Two of these uprights a year stand before and behind the dummy V8 of a toy-scale trial truck, tying its frame together and carrying its shafts. Heights count from the main shaft's axis. Frame rails, 7.8 mm thick with 4.9 mm cross holes that widen to 6 mm over the last 0.8 mm at each face, have their inner faces 20.1 mm to each side, at -16, 16, 40 and 56 mm. Shafts of 4.7 mm pass on the centre line at 0, 16, 24, 40, 48, 64 and 78, though not all at both places. From the top one, the cam shaft, two cylinder beams face outward, 25 degrees above level, with their near faces 16.1 mm away; each takes a 5 mm friction pin. An end plate takes two more such pins at height 88, 8 mm to each side. A half-axle's eye, 8 mm across, lies 4.1 to 7.9 mm from the mid-plane and must rest in place from one side until the main shaft is pushed through. The shaft loads the upright with up to 12 N.

One shape with all seven bores serves both places, so only one piece has to be drawn and checked. It is sintered from PA12 powder, lying flat, so that web and pins bend along the layers.

The web is 11 mm wide and 7.8 thick, which leaves 3 mm beside each 4.9 mm bore. Bores 8 mm apart keep 3.1 mm between them. Four cross bars each end in two split pins of 4.96 mm that snap into the rails, so the frame needs no loose fasteners here; the main shaft's 12 N goes mostly to the four pins nearest to it, about 3 N each.

The head grows two short arms at 25 degrees for the cylinder beams, and a bar with two holes for the end plate. The inner counterbore of each arm's hole would trap powder, so a 2 mm slot opens it. On one face stands half a ring of 4.25 mm inner radius: the eye slips in from its open side and rests there until the shaft comes.

The model, in FreeCAD:

```python
"""Engine bulkhead. A tall bulkhead whose head carries the cam shaft, a pin for each cylinder bank, and two for the end plate."""

import math
from itertools import accumulate
import FreeCAD as App
import Part
from FreeCAD import Vector

U = 8  # pitch of holes and studs
GAP = 0.1  # each element stays this far inside its grid space
THICK, WIDE = 7.8, 7.4  # a beam along and across its holes
HOLE, COUNTERBORE, COUNTERBORE_DEPTH = 4.9, 6, 0.8  # a counterbore of 6.2 leaves too thin a rim
FRICTION_PIN = 4.96
PIN_LIP = 5.5
LIP_ACROSS, LIP_LAND, LIP_LONG, LIP_LEAD = 4.8, 0.2, 0.7, 40  # a lip stands out only the way its legs bend: closed, it is round and passes the hole
STUB_SLOT, STUB_SLOT_DEPTH = 1.8, 7  # the solid legs of a printed-on pin bend with 2.1 % of strain
LEAD_IN = 0.5
RAIL_Y = 3 * U
LOW, MID, TOP, DECK = -2 * U, 2 * U, 5 * U, 7 * U
WEB = 11
CUP_R = (4.25, 5.85)
THIN = 3.8  # thickness of a half-axle's eye, and height of the cup that seats it
ENGINE_LEVEL = 78
BANK_ANGLE = 25
BANK_R = 20
ENGINE_GEARS = (24, 24, 24, 8)  # from the main shaft up to the lay shaft
*ENGINE_IDLERS, LAY_LEVEL = accumulate((below + above) // 2 for below, above in zip(ENGINE_GEARS, ENGINE_GEARS[1:]))
END_PLATE_LEVEL = ENGINE_LEVEL + 10

ORIGIN = Vector(0, 0, 0)
X, Y, Z = Vector(1, 0, 0), Vector(0, 1, 0), Vector(0, 0, 1)


def turned_hole(half):
    """A hole along Z, the same at both ends, from the (radius, height) points of its upper half."""
    points = [Vector(r, 0, -z) for r, z in half[::-1]] + [Vector(r, 0, z) for r, z in half]
    return Part.Face(Part.makePolygon(points + points[:1])).revolve(ORIGIN, Z, 360)


def pin_hole():
    """A friction pin's hole along Z, with a counterbore at each end."""
    seat = THICK / 2 - COUNTERBORE_DEPTH
    return turned_hole([(HOLE / 2, seat), (COUNTERBORE / 2, seat), (COUNTERBORE / 2, THICK / 2), (0, THICK / 2)])


def lip():
    """The catch at the end of a split pin, from its holding face at x = 0 to its tip, as one half for each leg; the legs bend along Y."""
    y = (PIN_LIP - LIP_ACROSS) / 2
    r = LIP_ACROSS / 2
    tip = r - (LIP_LONG - LIP_LAND) * math.tan(math.radians(LIP_LEAD))
    points = [Vector(0, y, 0), Vector(0, y, r), Vector(LIP_LAND, y, r), Vector(LIP_LONG, y, tip), Vector(LIP_LONG, y, 0)]
    half = Part.Face(Part.makePolygon(points + points[:1])).revolve(Vector(0, y, 0), Vector(-1, 0, 0), 180)
    return [half, half.rotated(ORIGIN, X, 180)]


def bearing_hole(half=THICK / 2):
    """A shaft's hole along Z, with a lead-in at each end."""
    return turned_hole([(HOLE / 2, half - LEAD_IN), (HOLE / 2 + LEAD_IN, half), (0, half)])


def pin_stub(diameter=FRICTION_PIN):
    """A split pin that is one with its element, along +X from its grid face."""
    end = U - GAP - LIP_LONG
    stub = Part.makeCylinder(diameter / 2, end + 0.5, Vector(-0.5, 0, 0), X)
    stub = stub.multiFuse([half.translated(Vector(end, 0, 0)) for half in lip()])
    slot = Part.makeBox(2 * STUB_SLOT_DEPTH, STUB_SLOT, U, Vector(U - STUB_SLOT_DEPTH, -STUB_SLOT / 2, -U / 2))
    return stub.cut(slot).removeSplitter()


def bar(x, y, wide=WIDE, half=THICK / 2):
    """A bar with round ends between the points (-x, y) and (x, y)."""
    r = wide / 2
    a, b = Vector(-x, y - r, -half), Vector(x, y - r, -half)
    c, d = Vector(x, y + r, -half), Vector(-x, y + r, -half)
    outline = Part.Wire([
        Part.LineSegment(a, b).toShape(),
        Part.Arc(b, Vector(x + r, y, -half), c).toShape(),
        Part.LineSegment(c, d).toShape(),
        Part.Arc(d, Vector(-x - r, y, -half), a).toShape(),
    ])
    return Part.Face(outline).extrude(Vector(0, 0, 2 * half))


def block(x0, x1, y0, y1, half=THICK / 2):
    return Part.makeBox(x1 - x0, y1 - y0, 2 * half, Vector(x0, y0, -half))


def bulkhead(levels, shafts):
    """An upright web with a hole for each shaft, and cross bars, each ending in two pins for the rails; X is across the truck, Y up.

    The cup on its +Z face seats the eye of a half-axle until the main shaft comes.
    """
    side = RAIL_Y - U / 2
    part = block(-WEB / 2, WEB / 2, LOW, max(levels))
    part = part.multiFuse([block(GAP - side, side - GAP, level - WIDE / 2, level + WIDE / 2) for level in levels])
    part = part.removeSplitter()

    cup = Part.makeCylinder(CUP_R[1], THICK / 2 + THIN, ORIGIN, Z, 180).rotated(ORIGIN, Z, 90)
    part = part.fuse(cup).removeSplitter()
    part = part.cut(Part.makeCylinder(CUP_R[0], THIN, Vector(0, 0, THICK / 2)))

    for level in (0, *shafts):
        part = part.cut(bearing_hole().translated(Vector(0, level, 0)))

    stub = pin_stub().translated(Vector(side, 0, 0))
    pins = []
    for level in levels:
        for angle in (0, 180):
            pins.append(stub.rotated(ORIGIN, Z, angle).translated(Vector(0, level, 0)))
    return part.multiFuse(pins).removeSplitter()


def make_tall_bulkhead():
    return bulkhead((LOW, MID, TOP, DECK), (MID, TOP))


banks = [App.Placement(Vector(0, ENGINE_LEVEL, 0), App.Rotation(Z, 90 - side * (90 - BANK_ANGLE))) for side in (1, -1)]
seat = BANK_R - U / 2 - GAP

part = make_tall_bulkhead().multiFuse([
    block(-WEB / 2, WEB / 2, DECK + WIDE / 2, END_PLATE_LEVEL),
    bar(U, END_PLATE_LEVEL),
    block(-U, U, ENGINE_LEVEL, END_PLATE_LEVEL),
    *[block(0, seat, -WIDE / 2, WIDE / 2).transformed(bank.toMatrix()) for bank in banks],
]).removeSplitter()

for x in (-U, U):
    part = part.cut(pin_hole().translated(Vector(x, END_PLATE_LEVEL, 0)))
for bank in banks:
    hole = pin_hole().rotated(ORIGIN, Y, 90).translated(Vector(BANK_R - U, 0, 0))
    part = part.cut(hole.transformed(bank.toMatrix()))
for bank in banks:
    vent = Part.makeBox(COUNTERBORE_DEPTH, 2, U, Vector(BANK_R - U - THICK / 2, -1, -U / 2))
    part = part.cut(vent.transformed(bank.toMatrix()))  # lets the powder out
for level in (*ENGINE_IDLERS, LAY_LEVEL, ENGINE_LEVEL):
    part = part.cut(bearing_hole().translated(Vector(0, level, 0)))

result = part.removeSplitter()
Part.show(result)
```
